Design the removable lid over the electronics of an outdoor tracked robot. Measure from the hull's middle, x forward, y left. The hull is 270 mm wide. The decks next to the lid end at x -152.1 and begin at x 85.6. The lid lies on a soft gasket over a frame whose opening runs from x -136 to 67 and is 224 wide.

The frame has M5 threads at x -143.5 and 76, y ±30 and ±90. Accessory rails, 25.4 mm wide, lie on the lid's side edges; their M5 screws pass through it at x -80 and 20, y ±122.3. A post that supports the stowed arm stands at (-68, 0), held by one M6 screw from below, and presses down with up to 400 N on rough ground. Rain must stay out. We build 80 a year.

The lid must press a gasket evenly and carry 400 N near its middle. It is a flat 6061 plate, 236.5 x 270 x 4.76 mm, laser-cut and anodised. That leaves 0.6 mm to each neighbouring deck, so it lifts out alone once the rails are off.

Take a strip 100 mm wide across the 203 mm opening, loaded 68 mm from one edge. The moment is 400 x 68 x 135 / 203 = 18 N m, and the stress 48 MPa, about a fifth of the alloy's yield. No ribs are needed, and the underside stays flat for the gasket.

Eight 5.5 mm holes hold the two ends at 60 mm spacing. Along the sides four more pass the rail screws, and the rails themselves press the edges down. A single 6.6 mm hole takes the post's screw. It lies inside the gasket, over the electronics, and rain that creeps under the post's foot would run down past a plain screw. So an M6 bonded sealing washer goes under the screw's head, against the lid's underside, and closes the hole. It is 1.3 mm thick, and a 16 mm screw still enters the post by 16 - 4.76 - 1.3 = 9.9 mm. The corners are rounded to 2 mm.

The part in build123d (millimetres):

```python
"""Deck hatch."""

from build123d import *

def across(width, middle=0):
    return middle - width / 2, middle + width / 2


PLATE = 4.76
CLEAR = {2: 2.4, 2.5: 2.9, 3: 3.4, 4: 4.5, 5: 5.5, 6: 6.6, 8: 9, 10: 11, 12: 12.5}  # ISO 273 clearance holes
BOTH = (-1, 1)
HULL_Y = 135
DECK_SEAMS = (-151.5, 85)
RAIL_Y = HULL_Y - 12.7
RAIL_SCREWS = [(-280 + 100 * k, s * RAIL_Y) for s in BOTH for k in range(7)]
REAR_DECK_SCREWS = [(-356.5, -92), (-159, -92), (-159, 92)]
DECK_ROW = (-90, -30, 30, 90)
HATCH_SCREWS = [(x, y) for x in (-143.5, 76) for y in DECK_ROW]
TURRET_DECK_SCREWS = [(x, y) for x in (94, 356) for y in DECK_ROW]
ARM_REST_AT = (-68, 0)
PACK_THUMB_SCREWS = [(-356.5, 0), (-159.5, 0)]
MAST_AT = (-350, 102)
FOOT_SCREWS = [(MAST_AT[0] + x, MAST_AT[1]) for x in (-6, 28)]
POST_AT = (-322, -122)
POST_SCREWS = [(POST_AT[0] + s * 18, POST_AT[1]) for s in BOTH]
CUT = Mode.SUBTRACT
UNDER = (Align.CENTER, Align.CENTER, Align.MAX)
PZ = (0, 0, 1)


def seat(point, out, x_way=None):
    """The place at a point of a face, with Z out of the face."""
    return Plane(point, x_dir=x_way, z_dir=out).location


def raised(points, z):
    return [(p[0], p[1], z) for p in points]


def patch(xs, ys, radius=0, mode=Mode.ADD):
    """Sketches a rectangle between two pairs of limits."""
    with Locations((sum(xs) / 2, sum(ys) / 2)):
        if radius:
            RectangleRounded(abs(xs[1] - xs[0]), abs(ys[1] - ys[0]), radius, mode=mode)
        else:
            Rectangle(abs(xs[1] - xs[0]), abs(ys[1] - ys[0]), mode=mode)


def drill(points, out, d, depth):
    with Locations(*[seat(p, out) for p in points]):
        Cylinder(d / 2, depth, align=UNDER, mode=CUT)


def deck_holes(xs, top, thickness, size):
    """The holes of the screws that go down into the rim between two stations."""
    for m, points in ((5, RAIL_SCREWS + REAR_DECK_SCREWS + HATCH_SCREWS + TURRET_DECK_SCREWS + PACK_THUMB_SCREWS + POST_SCREWS), (6, FOOT_SCREWS)):
        if chosen := [p for p in points if xs[0] < p[0] < xs[1]]:
            drill(raised(chosen, top), PZ, size(m), thickness)


def deck_plate(xs):
    with BuildSketch(mode=Mode.PRIVATE) as plan:
        patch(xs, across(2 * HULL_Y), 2)
    extrude(plan.sketch, amount=PLATE)
    deck_holes(xs, PLATE, PLATE, CLEAR.get)


with BuildPart() as deck:
    deck_plate(DECK_SEAMS)
    drill(raised([ARM_REST_AT], PLATE), PZ, CLEAR[6], PLATE)  # sealed from below by a bonded washer under the screw's head

result = deck.part
```
